A soft rubber star with five pockets pushes table tennis balls round a track. It is too limber to push alone, so this part drives it from inside. Datum: the motor's axis at the mounting plate's top.

- The motor shaft is 6 mm, 5.5 mm over its flat; the flat runs from 7 to 19 mm, the shaft's end. The gearbox's collar ends at 4 mm.
- The star lies from 16 to 28 mm and has a 9.6 mm bore. Its fingers are 6.4 mm wide at their neck, 21 mm wide at 51 mm radius, and end at 56 mm.
- A fixed rail passes under the star, up to 15.2 mm high and no nearer than 19.4 mm to the axis.
- A cap rests at 33.5 mm and takes a 2.9 mm screw.
- A hex key reaches in from the side below 14.5 mm.
- Torque is 0.7 N m, and 1.1 N m in a jam, with the ball at 42 mm radius.
- 4,000 a year.

In a jam one finger may take the whole push: 1.1 N m / 0.042 m = 26 N. The bone in it has to be stiff yet thin, so I mould the hub with its five spokes in glass-filled nylon.

Each spoke is 3 mm thick at its root and 9.5 mm high, which leaves about 1.7 mm of rubber on both sides of the finger's neck. It stands free beyond the flange, 18 mm from the axis. The ball lies half a pitch, 36°, ahead of the finger and is pushed square to its own radius, so the push passes the spoke's root at 42 - 18 x cos 36° = 27.4 mm. There the stress is 26 N x 27.4 mm / 13.3 mm³ = 54 MPa. A 14 mm cross bar at the end makes a T that fills out the wide finger tip.

The flange under the star is 36 mm across and passes the rail by 1.4 mm. Above it, a 10 mm post stretches the star's bore and takes the cap's screw.

The D-bore narrows to 6.02 mm at the shaft's end, where it fits closest. An M3 set screw, 10.5 mm up, bears on the flat; its thread is cut after moulding.

CAD program (CadQuery, mm):

```python
"""Feed hub."""

import math
import cadquery as cq

WALL = 2.5  # mouldings
DRAFT = 1
STEEL = 2
PILOT = {2.2: 1.7, 2.9: 2.3, 3.5: 2.8}  # thread-forming screws: cored hole
POCKETS = 5
STAR_Z = 16
FEED_HUB_Z, FEED_HUB_TOP, FEED_HUB_D, FEED_FLANGE_R = 7.5, 33.5, 10, 18
SPOKE_R, SPOKE_BAR, SPOKE_T, SPOKE_H = 51, 14, 3, 9.5  # the hub's spokes, each with a cross bar, are the bones of the rubber fingers
FEED_SCREW_Z, FEED_SCREW_R = 10.5, 8.5
GEAR_MOTOR_SHAFT = (6, 21, 5.5, 12)
Z = cq.Vector(0, 0, 1)


def lean(length, angle=DRAFT):
    return length * math.tan(math.radians(angle))


def peg(z, way, d, length, draft):
    """A round body, d across at its foot, that narrows by the draft."""
    return cq.Workplane(obj=cq.Solid.makeCone(d / 2, d / 2 - lean(length, draft), length, cq.Vector(0, 0, z), way))


def block(z, x0, x1, y0, y1, height, draft=DRAFT):
    """A block that stands on the plane and narrows by the draft."""
    e = lean(abs(height), draft)
    return (
        cq.Workplane("XY", origin=((x0 + x1) / 2, (y0 + y1) / 2, z))
        .rect(x1 - x0, y1 - y0)
        .workplane(offset=height)
        .rect(x1 - x0 - 2 * e, y1 - y0 - 2 * e)
        .loft(ruled=True)
    )


def feed_hub_moulding():
    """From the mounting plate's top."""
    d, length, over_flat, _ = GEAR_MOTOR_SHAFT
    hub = (
        peg(STAR_Z, -Z, FEED_HUB_D + 0.3, STAR_Z - FEED_HUB_Z, DRAFT)
        .union(peg(STAR_Z, Z, FEED_HUB_D, FEED_HUB_TOP - STAR_Z, 0.6))
        .union(peg(STAR_Z, -Z, 2 * FEED_FLANGE_R, WALL, DRAFT))
    )

    # Five T-shaped ribs
    spoke = block(STAR_Z, 3.5, SPOKE_R, -SPOKE_T / 2, SPOKE_T / 2, SPOKE_H, 0.6).union(
        block(STAR_Z, SPOKE_R - SPOKE_T / 2, SPOKE_R + SPOKE_T / 2, -SPOKE_BAR / 2, SPOKE_BAR / 2, SPOKE_H, 0.6)
    )
    for k in range(POCKETS):
        hub = hub.union(spoke.rotate((0, 0, 0), (0, 0, 1), 360 * k / POCKETS))

    hub = hub.union(block(STAR_Z - 1, -3.1, 3.1, 3.5, FEED_SCREW_R + 0.2, FEED_HUB_Z + 1 - STAR_Z))

    deep = length - STEEL - FEED_HUB_Z  # the D-bore narrows to the shaft's size at its end
    bore = peg(FEED_HUB_Z, Z, d + 0.24, deep, 0.55).cut(
        block(FEED_HUB_Z, -d, d, over_flat - d / 2 + 0.12, d, deep, -0.55)
    )
    return hub.cut(bore).cut(peg(FEED_HUB_TOP, -Z, PILOT[2.9], 12.5, 0.55))


screw = cq.Workplane("XZ", origin=(0, 0, FEED_SCREW_Z)).circle(3 / 2).extrude(-(FEED_SCREW_R + 1))  # tapped M3

result = feed_hub_moulding().cut(screw)
```
